Fingers and loose cables must be kept out of a steering pinion. The guard travels with the pinion round a fixed gear. Origin: steering axis; z from the ground.

- Pinion: centre x 68, y 94, tip diameter 44, z 145 to 157.
- Fixed gear: centred on the steering axis, tip diameter 196, z 146 to 157.
- Gearbox under the pinion: x 47 to 89, y up to 115, top at z 144. Its outer face, x 89, has M5 threads at y 72 and 104, z 135.
- Steel leg beside it: x up to 47, top z 145.
- A plate overhead, underside z 158, stays still while the guard moves below it, up to 125 degrees each way from the place given here. Its edges lie 103 mm to each side of the axis and 98 mm in front, at y -98.

It carries no load but a hand's push. Indoors, a little grease. 120 a year.

The guard is a wall round the outside, with a lid. The wall is a part of a tube, 47 mm inside and 3 mm thick, which leaves 1.5 mm round the pinion's tips. It rises to z 157, 1 mm below the plate. Steered 8 degrees clockwise, seen from above, the pinion starts to leave the plate's cover, and at 54 degrees 35 mm of it is past the plate's edge. A wall alone would leave that open to fingers and cables, so a 2 mm lid at z 155 to 157 covers it. The lid has a 24 mm hole for the pinion's screw and 20 mm washer. The hole bares only the pinion's smooth end: the teeth begin 5.5 mm further out, 1 mm under the lid.

The pinion's teeth reach 1 mm over the guard's tab, so the guard can't be lowered straight over them. The pinion is first tipped into the guard from below. The two go onto the gearbox together, and the washer and screw follow through the hole.

A pinion up to z 157 would run into the lid. Its designer is asked to end it at z 154, which makes it 9 mm high instead of 12, and to make the recess for its washer 1 mm deep instead of 4, so that the washer's seat stays at z 153. The guard fits only this shorter pinion. The teeth keep 8 of their 11 mm in mesh: the steering's peak of 130 N m puts 1350 N on them, about 260 N/mm² at the pinion's roots, which case-hardened steel bears.

Where it meets the fixed gear the wall is cut to a radius of 99.5 mm, again 1.5 mm clear. Its two ends so close both nips, where the teeth run together.

A tab 3 mm thick lies on the gearbox's outer face with two 5.5 mm holes. Beyond the gearbox a 3 mm floor closes the gap below the pinion. Gearbox and leg are cut out with 0.4 mm of play.

These crossing curves would take several set-ups to mill. Printed in PA12 powder they need no tool and no supports, which suits 120 a year.

The part in CadQuery (millimetres):

```python
"""Pinion guard. A wall round the pinion, with a lid, that closes both nips of the gears from outside; it is screwed to the steering gearbox's outer side."""

import math
import cadquery as cq

CLEAR = {3: 3.4, 4: 4.5, 5: 5.5, 6: 6.6, 8: 9, 10: 11}
MODULE = 2
GEAR_TEETH = 96
PINION_TEETH = 20
STEERER_X = 68
STEERER_Z = 123
TABLE_LOW = 145
PINION_LOW = 145
PINION_FACE = 9  # 3 less than in the brief, to make room for the guard's lid
PINION_Y = math.sqrt((MODULE * (GEAR_TEETH + PINION_TEETH) / 2) ** 2 - STEERER_X**2)
STEER_BOX = 42
GUARD_WALL, GUARD_GAP, GUARD_PLAY = 3, 1.5, 0.4
COVER_T, COVER_GAP, COVER_HOLE = 2, 1, 24  # the guard's lid; the pinion's washer and screw go in through its hole
LEG_X = 27
LEG_T = 20
ARM_HOLES = [(y, z) for y in (72, 104) for z in (111, 135)]


def rod(d, low, high, centre=(0, 0)):
    return cq.Workplane("XY", origin=(*centre, low)).circle(d / 2).extrude(high - low)


def slab(xs, ys, zs):
    size = [b - a for a, b in (xs, ys, zs)]
    return cq.Workplane("XY", origin=(xs[0], ys[0], zs[0])).box(*size, centered=False)


GUARD_HOLES = [(y, z) for y, z in ARM_HOLES if z > STEERER_Z]

inside, gear_tip, centre = MODULE * (PINION_TEETH + 2) + 2 * GUARD_GAP, MODULE * (GEAR_TEETH + 2), (STEERER_X, PINION_Y)
side, lid, top = STEERER_X + STEER_BOX / 2, STEERER_Z + STEER_BOX / 2, PINION_LOW + PINION_FACE + COVER_GAP + COVER_T  # lid is the top of the gearbox
(first, level), (last, _) = GUARD_HOLES
screws = cq.Workplane("YZ", origin=(side, 0, 0)).pushPoints(GUARD_HOLES).circle(CLEAR[5] / 2).extrude(GUARD_WALL)

guard = (
    rod(inside + 2 * GUARD_WALL, lid - GUARD_WALL, top, centre)
    .union(slab((side, side + GUARD_WALL), (first - 7, last + 7), (level - 7, lid)))
    .cut(rod(inside, lid, top - COVER_T, centre))
    .cut(rod(COVER_HOLE, lid, top, centre))
    .cut(rod(gear_tip + 2 * GUARD_GAP, lid, top))
    .cut(slab((0, side), (0, PINION_Y + STEER_BOX / 2 + GUARD_PLAY), (0, lid + GUARD_PLAY)))
    .cut(slab((0, LEG_X + LEG_T + GUARD_PLAY), (0, 2 * PINION_Y), (0, TABLE_LOW + GUARD_PLAY)))
    .cut(screws)
)

result = guard
```
